Two joints of a robot arm are driven by small servos through toothed belts. Each servo is bolted to a plate, and the plate to a casting; moving the plate sets the belt's tension. One plate must fit both joints.

Datum: motor axis, with x along the belt.

- Motor: 40 mm square, 30 mm pilot standing 2.5 mm proud, four M3 threads on a 46 mm circle at 45° to x.
- Casting: four M4 threads at x = -14 and -2 mm, y = ±25.5 mm.
- Adjustment: at least 1 mm either way along x.
- Room in the tighter casting: 63 mm across y, and 22 mm from the axis toward -x.
- Belt pull: up to 100 N at the motor's peak of 1.44 N m.
- Closed, dry housing.
- 600 a year.

Everything this piece does lies in one plane, so it is a flat plate, cut by laser from 3 mm DC01 steel and zinc plated. At 600 a year a stamping tool isn't worth its price. The 3 mm also takes up the motor's 2.5 mm pilot, which sits in a 30.2 mm hole.

The plate is 62 mm wide where the M4 screws are, which leaves 0.5 mm on each side in the tighter casting. Beyond x = 4.5 mm there are no more M4 screws, and it steps in to 41 mm, just enough to back the motor. It ends 20.5 mm from the axis, within the 22 mm allowed.

The four slots are 4.5 mm wide and give 1 mm of travel each way along the belt. Friction holds the setting: four M4 screws at about 3 kN each, with a friction of 0.15, resist 1.8 kN against a belt pull of 100 N.

The model, in FreeCAD:

```python
"""Small motor plate."""

import math
import FreeCAD as App
import Part
from FreeCAD import Vector

CLEAR = {2.5: 2.9, 3: 3.4, 4: 4.5, 5: 5.5, 6: 6.6, 8: 9}
PLATE = 3
MOTOR_50 = dict(pilot=30, circle=46, thread=3)


def polar(r, angle):
    return r * math.cos(math.radians(angle)), r * math.sin(math.radians(angle))


def corners(size, centre=(0, 0)):
    return [(centre[0] + i * size[0] / 2, centre[1] + j * size[1] / 2) for i in (-1, 1) for j in (-1, 1)]


def lengthwise(half):
    """A half plan (x, y) and its mirror image."""
    return [(x, -y) for x, y in half] + half[::-1]


SMALL_SLOTS = corners((12, 51), (-8, 0))
SMALL_PLATE_OUTLINE = lengthwise([(-20.5, 31), (4.5, 31), (4.5, 20.5), (20.5, 20.5)])
BELT_TAKE_UP = 2


def flat_plate(outline, radius, thickness, *holes):
    """holes: (spots, diameter)"""
    points = [Vector(x, y, 0) for x, y in outline]
    plate = Part.Face(Part.makePolygon(points + points[:1])).extrude(Vector(0, 0, thickness))
    upright = [e for e in plate.Edges if e.BoundBox.ZLength > thickness / 2]
    plate = plate.makeFillet(radius, upright)
    for spots, d in holes:
        for x, y in spots:
            plate = plate.cut(Part.makeCylinder(d / 2, thickness, Vector(x, y, 0)))
    return plate


def motor_screws(motor):
    return [polar(motor["circle"] / 2, 45 + 90 * k) for k in range(4)]


def slot(x, y, travel, d, depth):
    """A slot along x, its middle at (x, y)."""
    a, r = travel / 2, d / 2
    wire = Part.Wire([
        Part.LineSegment(Vector(x - a, y - r, 0), Vector(x + a, y - r, 0)).toShape(),
        Part.Arc(Vector(x + a, y - r, 0), Vector(x + a + r, y, 0), Vector(x + a, y + r, 0)).toShape(),
        Part.LineSegment(Vector(x + a, y + r, 0), Vector(x - a, y + r, 0)).toShape(),
        Part.Arc(Vector(x - a, y + r, 0), Vector(x - a - r, y, 0), Vector(x - a, y - r, 0)).toShape(),
    ])
    return Part.Face(wire).extrude(Vector(0, 0, depth))


motor = MOTOR_50
slots = SMALL_SLOTS
thread = 4

plate = flat_plate(SMALL_PLATE_OUTLINE, 3, PLATE, ([(0, 0)], motor["pilot"] + 0.2), (motor_screws(motor), CLEAR[motor["thread"]]))
for x, y in slots:
    plate = plate.cut(slot(x, y, BELT_TAKE_UP, CLEAR[thread], PLATE))

result = plate
Part.show(result)
```
